- Closes the open upper end of a hollow arm, so that dust and dripping oil don't fall onto the hoses inside.
- Datum: the profile's end face, on its centreline.
- Profile: 50 x 50 mm outside. Its walls are 4 mm at the left, right and front and 8 mm at the rear, with 2 mm radii inside and 4 mm outside.
- Fixing point: a plain hole for M4 in the right wall, 10 mm below the datum and on the centreline.
- Above: up to 40 mm is free.
- Load: none but the arm's own jerks, about 9 m/s² in work and 27 m/s² in an emergency stop, and now and then a hand.
- It comes off for service, so the thread must last.
- 150 a year, with no money for a mould.

No mould and 150 a year point to printing. PA12 powder gives a tough cap that needs no supports.

A spigot reaches 20 mm into the profile with 0.3 mm play all round. It follows the off-centre hollow, so the cap sits flush only the right way round. Turned by 180° it still goes in, but stands 4 mm out at the front, and its insert is on the wrong side for the screw. Its corner radius of 2.5 mm clears the profile's 2 mm.

Outside, the cap rises 22 mm and is rounded by 18 mm on both sides, so that a hose slides over it. Its front and rear rims are rounded by 4 mm, right down to the profile, whose corners they carry on. Square corners would stand 1.7 mm out over the profile's rounded ones, where a hose or a hand can catch.

It is hollow from below to save powder. The front and rear spigot walls are 3 mm and the left one 4 mm. The right one is 8 mm, because it holds a brass M4 insert, 8 mm long, in a 5.6 mm hole. A thread cut in the nylon would wear with repeated service. The roof is 8 mm at the middle, and about 4 mm remains where the outer rounding comes closest to the hollow.

The model, in FreeCAD:

```python
"""Runner top cap, drawn in its place on the arm: the profile's end face is at z = 955, its centreline at x = y = 0, and its front looks along -y."""

import math
import FreeCAD as App
import Part
from FreeCAD import Vector

RIGHT, LEFT = Vector(1, 0, 0), Vector(-1, 0, 0)
LIFT_RUN_OUT = 5
BUMPER = 25
SADDLE_TOP = 100
STAGE_OVERRUN = SADDLE_TOP + BUMPER + LIFT_RUN_OUT
TOP_CAP_RISE = 22
TOP_CAP_SPIGOT = 20
TOP_CAP_RIM = 4  # as the profile's outer corners
INSERT = (5.6, 8)

stroke = 825  # of the first stage; the tool goes twice as far
width, depth, wall, rear_wall = 50, 50, 4, 8  # of the second stage
top = stroke + STAGE_OVERRUN


def rounded_box(u, v, z, height, radius):
    """A box between u in x and v in y, with its upright edges rounded."""
    box = Part.makeBox(u[1] - u[0], v[1] - v[0], height, Vector(u[0], v[0], z))
    return box.makeFillet(radius, [e for e in box.Edges if e.BoundBox.ZLength > height / 2])


def arch(y, radius):
    """The cap's outline from the front, with round upper corners."""
    x, z = width / 2, top + TOP_CAP_RISE
    inset = radius * (1 - math.cos(math.pi / 4))
    a, b = Vector(-x, y, top), Vector(x, y, top)
    c, d = Vector(x, y, z - radius), Vector(x - radius, y, z)
    e, f = Vector(radius - x, y, z), Vector(-x, y, z - radius)
    return Part.Wire([
        Part.LineSegment(a, b).toShape(),
        Part.LineSegment(b, c).toShape(),
        Part.Arc(c, Vector(x - inset, y, z - inset), d).toShape(),
        Part.LineSegment(d, e).toShape(),
        Part.Arc(e, Vector(inset - x, y, z - inset), f).toShape(),
        Part.LineSegment(f, a).toShape(),
    ])


play = 0.3
left, right = wall + play - width / 2, width / 2 - wall - play
front, rear = wall + play - depth / 2, depth / 2 - rear_wall - play

part = Part.Face(arch(-depth / 2, 18)).extrude(Vector(0, depth, 0))
rim = [e for e in part.Edges if abs(e.CenterOfMass.y) > depth / 2 - 0.001 and e.CenterOfMass.z > top + 1]
part = part.makeFillet(TOP_CAP_RIM, rim)  # all but the edges on the profile

spigot = rounded_box((left, right), (front, rear), top - TOP_CAP_SPIGOT, TOP_CAP_SPIGOT, 2.5)
part = part.fuse(spigot).removeSplitter()

hollow = rounded_box((left + 4, right - 8), (front + 3, rear - 3), top - TOP_CAP_SPIGOT, TOP_CAP_SPIGOT + TOP_CAP_RISE - 8, 2)
part = part.cut(hollow)

# The insert's hole opens into the hollow
insert_hole = Part.makeCylinder(INSERT[0] / 2, INSERT[1] + 1, Vector(right, 0, top - TOP_CAP_SPIGOT / 2), LEFT)
part = part.cut(insert_hole)

result = part.removeSplitter()
Part.show(result)
```
